While sawing, the user puts a foot on a step at the front of a workbench to hold it still.

- Two legs, 25 mm square and 524 mm apart between centres, lean back 15 degrees. Heights run up along the legs, from where their middle lines meet the floor.
- Each leg has an M6 through hole at 54. At 131 it has an M6 weld nut that stands 5 mm proud of the face.
- A 15 mm square bar runs between the legs, with its centre 10.5 mm, measured level, behind the 117 mark on their front faces. Its level top lies at the height of the 116 mark and can carry the step's back.
- The shoe presses down with 400 N, about 18 mm ahead of the legs, and must not slip.
- The step stays within the legs' outer faces, 549 mm apart.
- Yearly need: 50,000, for dusty and damp garages.

A flat shelf would bend down at its front edge. So one 1.2 mm sheet of DC01 is folded into a triangle that the legs close: a level tread, a sharp nose 52 mm ahead of the legs, and a strut that runs back at 30 degrees to a skirt on the leg faces. The skirt takes the bolts at 54.

The tread is 546 mm wide. Between the legs it narrows to 497 mm and runs back 19 mm, onto the bar. At each end an ear turns up the leg, standing 5 mm off its face to meet the weld nut at 131. A 3 mm gap separates ear and tread, so that each bends cleanly.

Eighteen raised ribs, 2 mm high with 45 degree walls, grip the shoe and stiffen the sheet along its span. There are also two small slots in the skirt. A progressive die does all but the nose, which is too sharp for it and is folded on a brake. Powder coat finishes the step.

CAD program (CadQuery, mm):

```python
"""Step. The origin lies midway between the 117 marks on the legs' front faces; y points level to the back and z straight up."""

from math import cos, radians, sin, tan
import cadquery as cq

SIDES = (-1, 1)
M6_HOLE = 6.6
LEAN = 15
LEG_X = 262
LEG = 25
WELD_NUT_H = 5
SHEET = 1.2
BEND_R = 1.5
RELIEF = 3
STEP_BOLTS, TREAD_AT, STEP_L, NOSE, TREAD_BACK, TREAD_BACK_L = (54, 131), 117, 546, 52, 19, 497
STRUT_ANGLE, SKIRT_END, EAR_END = 30, 42, 141
STEP_SLOT_X, STEP_SLOT_AT, STEP_SLOT_L, STEP_SLOT_W = 47, 75, 14, 4
RIB_PITCH, RIB_W, RIB_H, RIB_BAY, RIB_GAP, RIB_ENDS = 18.5, 8, 2, 53, 5, (240, 261, 261)


def polar(radius, angle):
    return radius * cos(radians(angle)), radius * sin(radians(angle))


def on_leg_face(at, origin, proud=0):
    """Middle of a sheet that lies on a leaning face, seen from the side, from its place at origin."""
    x, y = -SHEET / 2 - proud, at - origin
    c, s = polar(1, LEAN)
    return x * c + y * s, y * c - x * s


def meeting(a, a_angle, b, b_angle):
    """Point where the lines through a and b, at their angles, cross."""
    bx, by = polar(1, b_angle)
    along = ((b[0] - a[0]) * by - (b[1] - a[1]) * bx) / sin(radians(b_angle - a_angle))
    dx, dy = polar(along, a_angle)
    return a[0] + dx, a[1] + dy


NOSE_TIP = (BEND_R + SHEET - NOSE - (BEND_R + SHEET / 2) / tan(radians(STRUT_ANGLE / 2)), -SHEET / 2)
SKIRT_TIP, EAR_TIP = on_leg_face(SKIRT_END, TREAD_AT), on_leg_face(EAR_END, TREAD_AT, WELD_NUT_H)
STEP_LINE = [(TREAD_BACK, -SHEET / 2), NOSE_TIP, meeting(NOSE_TIP, -STRUT_ANGLE, SKIRT_TIP, 90 - LEAN), SKIRT_TIP]
EAR_ROOT = -9
EAR_LINE = [(EAR_ROOT, -SHEET / 2), meeting(NOSE_TIP, 0, EAR_TIP, 90 - LEAN), EAR_TIP]


def tread_ribs():
    """Middle and top length of each rib of the tread."""
    bays = [[(0, RIB_BAY), (RIB_BAY, 2 * RIB_BAY), (2 * RIB_BAY, end)] for end in RIB_ENDS]
    return [((s * (a + b) / 2, -k * RIB_PITCH), b - a - RIB_GAP - 2 * RIB_H) for k, row in enumerate(bays) for a, b in row for s in SIDES]


def bent_sheet(line, t, radius, length):
    """Sheet bent along its middle line, seen from the side, and centred on x = 0."""
    points = [cq.Vector(*p) for p in line]
    normals = [(b - a).normalized().cross(cq.Vector(0, 0, -1)) for a, b in zip(points, points[1:])]
    around = [normals[0], *normals, normals[-1]]
    mitres = [(m + n) * (t / 2 / (1 + m.dot(n))) for m, n in zip(around, around[1:])]
    left = [p + m for p, m in zip(points, mitres)]
    right = [p - m for p, m in zip(points, mitres)]
    sheet = (
        cq.Workplane("YZ", origin=(-length / 2, 0, 0))
        .polyline([(p.x, p.y) for p in left + right[::-1]])
        .close()
        .extrude(length)
    )
    for i in range(1, len(points) - 1):
        turns_left = normals[i - 1].cross(normals[i]).z > 0
        inner, outer = (left[i], right[i]) if turns_left else (right[i], left[i])
        for corner, r in ((inner, radius), (outer, radius + t)):
            sheet = sheet.edges(cq.selectors.NearestToPointSelector((0, corner.x, corner.y))).fillet(r)
    return sheet


def emboss(length, width, height):
    """The die's shape for a rib with 45 degree walls, standing on z = 0."""
    return cq.Workplane().slot2D(length + 2 * height, width + 2 * height).extrude(height, taper=45)


step = bent_sheet(STEP_LINE, SHEET, BEND_R, STEP_L).cut(
    cq.Workplane()
    .pushPoints([(s * (TREAD_BACK_L / 2 + LEG), EAR_ROOT + LEG) for s in SIDES])
    .box(2 * LEG, 2 * LEG, 4 * SHEET)
)

ear_l = (STEP_L - TREAD_BACK_L) / 2 - RELIEF
ear = bent_sheet(EAR_LINE, SHEET, BEND_R, ear_l)
for s in SIDES:
    step = step.union(ear.translate((s * (STEP_L - ear_l) / 2, 0, 0)))

holes = (
    cq.Workplane("XZ")
    .transformed(rotate=(-LEAN, 0, 0))
    .pushPoints([(s * LEG_X, z - TREAD_AT) for s in SIDES for z in STEP_BOLTS])
    .circle(M6_HOLE / 2)
    .pushPoints([(s * STEP_SLOT_X, STEP_SLOT_AT - TREAD_AT) for s in SIDES])
    .slot2D(STEP_SLOT_L, STEP_SLOT_W)
    .extrude(WELD_NUT_H + 2 * SHEET, both=True)
)
step = step.cut(holes)

ribs = cq.Workplane(
    obj=cq.Compound.makeCompound(
        [emboss(length, RIB_W, RIB_H).translate((*at, 0)).val() for at, length in tread_ribs()]
    )
)
step = step.union(ribs).cut(ribs.translate((0, 0, -SHEET)))

result = step
```
